Two identical pillars, 200,000 a year in all, hold the plates of a small gauge movement 10 mm apart; each plate is 1 mm thick, with 1.9 mm holes countersunk at 90 degrees to 2.8 mm on the outer face, which must stay flat. Midway between the plates, one pillar anchors the tail of a hairspring, a strip 0.05 mm thick and 0.15 mm high, wedged by an ISO 2339 1 x 8 taper pin whose small end is driven 2 mm past the pillar's axis. The other stops a toothed sector's arm when its flank is 1.5 mm from the pillar's axis, while the sector's rim passes 2.0 mm from that axis, and the lasting loads are the spring's torque of 0.010 N·mm at 7 mm radius and the weight of the front plate and dial, about 7 g.

The spring pulls with only 0.010 / 7 = 0.0014 N, and the front plate and dial weigh 0.007 x 9.8 = 0.07 N, so position decides the shape, not strength. The pillar is cold headed from brass C260, which is ductile enough to be headed and then riveted at both ends. At 200,000 a year, heading also saves turning two tenons on each piece.

The body is 10 mm long between its shoulders, which sets the gap between the plates. Its 3 mm diameter meets the sector's arm at the required 1.5 mm and leaves 0.5 mm to the rim. The 1.8 mm tenons spread to 2.8 mm in the countersinks and end flush with the plates.

A 1.1 mm cross hole is drilled at mid-length. Where the taper pin enters, 3.5 mm from its small end, it measures 1 + 3.5 / 50 = 1.07 mm. With the 0.05 mm strip beside it that makes 1.12 mm, so the tail is wedged 0.02 mm tight. Both pillars get the hole, although only one uses it, so there is one part to make and none to mix up.

The model, in build123d:

```python
"""Pillar. Both tenons are riveted flush into the plates' countersinks. The two pillars are alike; one's cross hole takes the hairspring."""

from build123d import *

PLATE_T = 1
PLATE_GAP = 10
PILLAR_D = 3
TENON_D = 1.8
TENON_HEAD = 2.8
PIN_HOLE = 1.1
UP = (Align.CENTER, Align.CENTER, Align.MIN)

end, flare = PLATE_GAP / 2 + PLATE_T, (TENON_HEAD - TENON_D) / 2
with BuildPart() as pillar:
    Cylinder(PILLAR_D / 2, PLATE_GAP / 2, align=UP)
    Cylinder(TENON_D / 2, end, align=UP)
    with Locations((0, 0, end - flare)):
        Cone(TENON_D / 2, TENON_HEAD / 2, flare, align=UP)
    mirror(about=Plane.XY)
    with Locations(Plane.XZ):
        Hole(PIN_HOLE / 2)

result = pillar.part
```
